Please design the return pulley for a toothed belt drive. The belt is HTD with 5 mm pitch, 20 mm wide, and wraps half way round. The driving pulley at the far end has 24 teeth, and the two strands must run parallel. Each strand is set to 400 N and reaches 700 N at peak drive; belt speed is 500 mm/s.

Distances are from the face that carries the axle. The belt's centreline is at 16 mm. The axle is a fixed M8 cap screw, with its head's underside at 23 mm. Two 608 bearings (22 outside, 7 wide) fill the space from 9 to 23 mm, and a 17 mm spacer fills the space below them. The belt must not wander off, even when slack during fitting. Two machine axes use it, so 400 a year. On the second, the face lies 6 mm further back; a longer spacer makes that up, and its 24 mm foot reaches up to 2 mm.

Parallel strands mean the same 24 teeth as the driver, at 37 mm outside diameter. It is turned from 6061-T6, tumbled and anodised.

The tooth gaps are 3.3 mm holes drilled through the full 26 mm length before the belt's groove is turned, which then opens them. That needs no gear cutter. The gaps show as holes in both rims. Tumbling rounds the tooth tips for the belt's fillets.

The rims are 44 across and 2 thick. They leave 22 mm for the 20 mm belt and stand above its back.

The bearings press into a 21.99 mm seat against a shoulder at 9 mm. Their middle falls at 16 mm, right under the belt, so each carries half of the 1,400 N peak. Below the shoulder, an 18 mm bore clears the spacer. Under the gaps, 5.4 mm of wall remains round the bearings.

The model, in FreeCAD:

```python
"""Toothed idler."""

import math
import FreeCAD as App
import Part
from FreeCAD import Vector

BELT_PITCH = 5
PINION_TEETH = 24
TOOTH_GAP_D, TOOTH_GAP_SINK = 3.3, 0.45  # tumbling rounds the teeth's tips to R0.3, for the fillets of the belt's teeth; they are drawn sharp
BELT_MID = -16
BEARING_608 = (8, 12.5, 22, 7)
IDLER_W = 26
IDLER_RIM_T = 2
TOOTHED_RIM_D = 44  # stands above the belt's back
SPACER_L = 9


def polar(radius, angle):
    return radius * math.cos(math.radians(angle)), radius * math.sin(math.radians(angle))


def turned(profile):
    """Revolves corners (radius, z) about z."""
    points = [Vector(r, 0, z) for r, z in profile]
    face = Part.Face(Part.makePolygon(points + points[:1]))
    return face.revolve(Vector(0, 0, 0), Vector(0, 0, 1), 360)


def outside_d(teeth):
    """Outside diameter of an HTD 5M pulley."""
    return round(teeth * BELT_PITCH / math.pi - 1.15, 1)


PINION_D = outside_d(PINION_TEETH)
BELT_R = PINION_D / 2


def tooth_gaps(teeth):
    return [polar(outside_d(teeth) / 2 - TOOTH_GAP_SINK, 360 * k / teeth) for k in range(teeth)]


def cut_teeth(shape, teeth, z0, z1):
    return shape.cut([Part.makeCylinder(TOOTH_GAP_D / 2, z1 - z0, Vector(x, y, z0)) for x, y in tooth_gaps(teeth)])


IDLER_Z = (-BELT_MID - IDLER_W / 2, -BELT_MID + IDLER_W / 2)  # from the face that carries it
IDLER_SEAT_R = BEARING_608[2] / 2 - 0.005  # M7
IDLER_INSIDE = [(IDLER_SEAT_R + 0.5, IDLER_Z[1]), (IDLER_SEAT_R, IDLER_Z[1] - 0.5), (IDLER_SEAT_R, SPACER_L), (9, SPACER_L), (9, IDLER_Z[0])]


def idler_outside(rim_d):
    r, (low, high) = rim_d / 2, IDLER_Z
    return [(r, low), (r, low + IDLER_RIM_T), (BELT_R, low + IDLER_RIM_T), (BELT_R, high - IDLER_RIM_T), (r, high - IDLER_RIM_T), (r, high)]


def make_toothed_idler():
    """Has the pinion's teeth; their gaps run out through both rims."""
    part = turned(idler_outside(TOOTHED_RIM_D) + IDLER_INSIDE)
    return cut_teeth(part, PINION_TEETH, *IDLER_Z)


result = make_toothed_idler()
Part.show(result)
```
